Design the skin for the second of three segments of a robot finger. Take x from that segment's rear joint toward the fingertip and z toward the back of the hand. The metal frame inside is 10.8 mm wide, and from x 7 on it lies within z ±4.5. Its underside is at z −4.2 round an M2 thread at x 11.2. Two rails under its sides, 3.35 to 5.4 mm off centre, lie at z −4.5 from x 19.2 to 26.5. The front joint is at x 31.5, with discs of 4.5 mm radius and caps 6.8 mm across; a lug 6.5 mm wide over its pin on the next segment swings down there, no further back than x 28.3. A flat link runs forward through the frame to that pin, 2.4 to 3.3 mm to one side of the centre. With the finger folded, its lower edge is at z −4.6 at x 25.9 and at z −5.2 at x 27.9. The rear joint folds about 70°, so nothing may reach back past x 6. The skin goes on over the front joint before the next segment is fitted. The finger may be 16 mm wide. Grip is up to 20 N from below, indoors, and 200 are needed yearly.

The load is small and the shape is a box with local pads, so I print it in PA12 powder and paint it. The walls are 0.9 mm and the outside is 13 mm wide, which leaves 0.2 mm beside the frame. It runs from x 7, clear of the folding rear joint, to x 27.9, 0.2 mm short of the front joint's caps. The height falls from 11.9 to 11.4 mm.

A countersunk M2 from below draws a pad against the frame at z −4.2. That screw only locates the sleeve. Two ledges, which stand 0.3 to 0.4 mm above the floor with their tops at z −4.5, run under the frame's rails and carry the grip. They can be no higher, because the sleeve has to pass over the 4.5 mm front discs on its way on.

At the front the floor has an opening 7.4 mm wide from x 25.9, so that the link to the next segment can dip through as the finger folds. The lug itself stays 0.4 mm in front of the sleeve.

CAD program (FreeCAD, mm):

```python
"""Long middle sleeve."""

import math

import FreeCAD as App
import Part
from FreeCAD import Vector

CLEAR = {1.6: 1.8, 2: 2.2, 2.5: 2.8, 3: 3.4, 4: 4.5, 6: 6.6}
SUNK_HEAD = 2.24  # ISO 10642, times the thread
LONG = 31.5
END_R = 4.5
BAR = 4.2
SLEEVE_W, SLEEVE_WALL, SLEEVE_EDGE = 13, 0.9, 1.4
SLEEVE_SHORT_OF = 3.6
MIDDLE_SLEEVE_FROM = 7
MIDDLE_SLEEVE = ((-5.9, 6), (-5.7, 5.7))
MIDDLE_SCREW_X = 11.2
LEDGE_Y = (3.7, 5.7)
LEDGE_H = 0.7
Z = Vector(0, 0, 1)
FAR = 200


def rect(x, y0, y1, z0, z1, r):
    """A rounded rectangle square to the x axis."""
    arcs = []
    for y, z, start in (
        (y1 - r, z0 + r, -90),
        (y1 - r, z1 - r, 0),
        (y0 + r, z1 - r, 90),
        (y0 + r, z0 + r, 180),
    ):
        angles = [math.radians(start + a) for a in (0, 45, 90)]
        arcs.append([Vector(x, y + r * math.cos(a), z + r * math.sin(a)) for a in angles])
    edges = []
    for i, arc in enumerate(arcs):
        edges.append(Part.Arc(*arc).toShape())
        edges.append(Part.LineSegment(arc[2], arcs[(i + 1) % 4][0]).toShape())
    return Part.Wire(edges)


def box(x0, x1, y0, y1, z0, z1):
    return Part.makeBox(x1 - x0, y1 - y0, z1 - z0, Vector(x0, y0, z0))


def sunk_hole(at, screw, depth):
    """A hole up from a point on a face, with a 90 degree countersink."""
    d = CLEAR[screw]
    sink = round(SUNK_HEAD * screw + 0.07, 1)
    sink_h = (sink - d) / 2
    head = Part.makeCone(sink / 2 + 0.01, d / 2, sink_h + 0.01, at - Z * 0.01)
    shank = Part.makeCylinder(d / 2, depth - sink_h, at + Z * sink_h)
    return head.fuse(shank)


def between(a, b, share):
    return a + (b - a) * share


def sleeve_body(x0, z0, x1, z1, wall=0.0):
    half = SLEEVE_W / 2 - wall
    sections = [
        rect(x, -half, half, z[0] + wall, z[1] - wall, SLEEVE_EDGE - wall)
        for x, z in ((x0, z0), (x1, z1))
    ]
    return Part.makeLoft(sections, True, True)


def sleeve_screw_z(x, x0, z0, x1, z1):
    return between(z0[0], z1[0], (x - x0) / (x1 - x0)) + 0.1


def sleeve_seat(sleeve, x, z):
    """A pad that bears on the frame's web, and the hole of the screw from below."""
    at = Vector(x, 0, z)
    sleeve = sleeve.fuse(box(x - 2.6, x + 2.6, -2.9, 2.9, z + 0.4, -BAR)).removeSplitter()
    sleeve = sleeve.cut(Part.makeCylinder(4.6 / 2, 2, at, -Z))
    return sleeve.cut(sunk_hole(at, 2, -BAR - z))


def sleeve_ledges(x0, x1, r):
    """They pass under the frame's far discs, of radius r, and lead a grip into its runners."""
    return [
        box(x0, x1, *sorted(side * y for y in LEDGE_Y), -r - LEDGE_H, -r)
        for side in (1, -1)
    ]


def middle_sleeve_ends(length):
    return MIDDLE_SLEEVE_FROM, MIDDLE_SLEEVE[0], length - SLEEVE_SHORT_OF, MIDDLE_SLEEVE[1]


length = LONG

ends = middle_sleeve_ends(length)
sleeve = sleeve_body(*ends).cut(sleeve_body(*ends, SLEEVE_WALL))
sleeve = sleeve.cut(box(length - 5.6, length, -3.7, 3.7, -FAR, 0))  # room for the link to the tip
sleeve = sleeve.multiFuse(sleeve_ledges(length / 2, length - SLEEVE_SHORT_OF, END_R)).removeSplitter()
sleeve = sleeve_seat(sleeve, MIDDLE_SCREW_X, sleeve_screw_z(MIDDLE_SCREW_X, *ends))

result = sleeve.removeSplitter()
Part.show(result)
```
